It joins a rover's leg to the fixed steering shaft above a wheel. The datum is the shaft's axis at a 55 mm seating face. The shaft, 35 mm thick, stands 11.5 mm above the face, with three M8 threads on a 21 mm circle and a 6 mm dowel 12 mm from the axis, toward the leg. The leg, a 60 x 3 mm tube rising 25° toward the rover's end, which is to the right as seen from the shaft, passes 129 mm to the side, its axis 20.4 mm above the face. Two 6 mm stop pins turn with the wheel on a 93 mm circle, 8 mm above the face and 52° either side of the direction away from the leg; they must strike this part at about 95° of steering. A 12.5 mm cable loom crosses it. Wheel thrust twists it with 494 N m. Two a year.

The steering axis must stand upright though the leg slopes, so I mill arm and half of the leg's clamp from one block of 7075-T6. The machine then sets the angle, and no weld can pull it.

The clamp is 124 mm long. A separate cap closes it with eight M5 screws, and an 8 mm pin into the tube fixes its rotation.

The beam is 30 mm deep and 44 mm wide. That width puts its flanks where the stop pins meet them at 95°; the 62 mm boss stays inside the pins' circle. A socket of 35 mm, 12 deep, centres the shaft, and the M8 heads bear in a shallow recess above 12 mm of metal.

The loom passes a 16 mm hole with a bush. Above and below it 7 mm remain: 494 N m over 23 mm puts 21 kN on each strip, about 70 MPa in shear, which this alloy carries.

The part in CadQuery (millimetres):

```python
"""Steering arm A. The seating face lies at z = 206 on the shaft's axis; z is up, and the leg lies toward -x."""

import math
import cadquery as cq

CLEAR = {8: 9}
TIGHT = 0.03
TRACK, WHEELBASE, TYRE_R = 1030, 1344, 275
ROCKER_X, PIVOT_Z, LEG_RISE = 386, 612, 25
ROLLER_BORE = 35
BRACKET_Z = 424
KINGPIN = dict(socket=12, roof=12, recess=40, screw_r=10.5, dowel_r=12)
STEER_ARM_Z, STEER_ARM_T, STEER_ARM_W, STEER_BOSS_D, STEER_BLEND, CABLE_HOLE_U, CABLE_HOLE_D = 206, 30, 44, 62, 9, -55, 16
LEG_D = 60
LEG_WALL = 3
LEG_CLAMP = dict(d=70, start=-89, end=35, half=46, ear=14, screw_y=40, screws=(-75, -43, -11, 21), pad=37, pad_half=33, pad_start=-39)  # start, end, screws and pad_start run along the leg from abreast of the steering axis; the rest is set about the leg's own axis
SADDLE_GAP = 1
LEG_PIN_D, LEG_PIN_L = 8, 14

KINGPIN_ROOF = STEER_ARM_Z + KINGPIN["socket"]
KINGPIN_SEAT = KINGPIN_ROOF + KINGPIN["roof"]
LEG_CROSSING = (ROCKER_X - TRACK / 2, 0, PIVOT_Z + WHEELBASE / 2 * math.tan(math.radians(LEG_RISE)) - TYRE_R - BRACKET_Z)
ALONG_LEG = (0, math.cos(math.radians(LEG_RISE)), math.sin(math.radians(LEG_RISE)))


def with_ears(back, start):
    """Adds the clamp's flanges to its back, and blends them on the +x side."""
    c = LEG_CLAMP
    ears = cq.Workplane("XY", origin=(0, 0, start)).rect(2 * c["ear"], 2 * c["half"]).extrude(c["end"] - start)
    corners = cq.selectors.BoxSelector(
        (c["ear"] - 0.1, -c["screw_y"], c["start"]), (c["ear"] + 0.1, c["screw_y"], c["end"])
    )
    return back.union(ears).edges("|Z").edges(corners).fillet(STEER_BLEND)


def leg_clamp_half():
    """Half of the flanged clamp round a leg on z; a pad on its back reaches so far along x."""
    c = LEG_CLAMP
    length = c["end"] - c["start"]
    base = cq.Workplane("XY", origin=(0, 0, c["start"]))
    barrel = base.circle(c["d"] / 2).extrude(length)
    pad = (
        cq.Workplane("XY", origin=(0, 0, c["pad_start"]))
        .rect(2 * c["pad"], 2 * c["pad_half"])
        .extrude(c["end"] - c["pad_start"])
    )
    other_half = (
        cq.Workplane("XY", origin=(SADDLE_GAP - 100, -100, c["start"] - 10))
        .box(100, 200, length + 20, centered=False)
    )
    return (
        with_ears(barrel, c["start"])
        .union(with_ears(pad, c["pad_start"]))
        .cut(other_half)
        .cut(base.circle(LEG_D / 2).extrude(length))
    )


top, half = STEER_ARM_Z + STEER_ARM_T, STEER_ARM_W / 2
root = LEG_CROSSING[0] + LEG_CLAMP["pad"]

# x runs toward the steering axis, and z out along the leg.
clamp = cq.Plane(origin=LEG_CROSSING, xDir=(1, 0, 0), normal=ALONG_LEG)

arm = (
    cq.Workplane(obj=leg_clamp_half().val().moved(clamp.location))
    .union(
        cq.Workplane("XY", origin=(root, -half, STEER_ARM_Z))
        .box(-root, STEER_ARM_W, STEER_ARM_T, centered=False)
    )
    .union(cq.Workplane("XY", origin=(0, 0, STEER_ARM_Z)).circle(STEER_BOSS_D / 2).extrude(STEER_ARM_T))
)
arm = (
    arm.edges("|Z")
    .edges(cq.selectors.BoxSelector((root - 1, -half - 1, STEER_ARM_Z), (-1, half + 1, top)))
    .fillet(STEER_BLEND)
)

# Kingpin socket, recess, screws and dowel
seat = cq.Workplane("XY", origin=(0, 0, KINGPIN_SEAT))
arm = (
    arm.cut(cq.Workplane("XY", origin=(0, 0, STEER_ARM_Z)).circle(ROLLER_BORE / 2).extrude(KINGPIN["socket"]))
    .cut(seat.circle(KINGPIN["recess"] / 2).extrude(top - KINGPIN_SEAT))
    .cut(seat.polarArray(KINGPIN["screw_r"], 0, 360, 3).circle(CLEAR[8] / 2).extrude(-KINGPIN["roof"]))
    .cut(seat.center(-KINGPIN["dowel_r"], 0).circle(6.1 / 2).extrude(-KINGPIN["roof"]))
)

# Cable hole
arm = arm.cut(
    cq.Workplane("XZ", origin=(CABLE_HOLE_U, half, top - STEER_ARM_T / 2))
    .circle(CABLE_HOLE_D / 2)
    .extrude(STEER_ARM_W)
)

# Clamp screws and leg pin, square to the leg
across = cq.Plane(origin=LEG_CROSSING, xDir=ALONG_LEG, normal=(1, 0, 0))
screws = [(z, s * LEG_CLAMP["screw_y"]) for s in (-1, 1) for z in LEG_CLAMP["screws"]]
pin_d, pin_depth = LEG_PIN_D - TIGHT, LEG_PIN_L - LEG_WALL + 1
pin = cq.Workplane(across).workplane(offset=LEG_D / 2 - 1)
arm = (
    arm.cut(
        cq.Workplane(across)
        .workplane(offset=SADDLE_GAP)
        .pushPoints(screws)
        .circle(5 / 2)
        .extrude(LEG_CLAMP["ear"] + 1)
    )
    .cut(pin.circle(pin_d / 2).extrude(pin_depth))
    .cut(pin.circle((pin_d - 0.2) / 2).extrude(pin_depth + 1))
)

result = arm
```
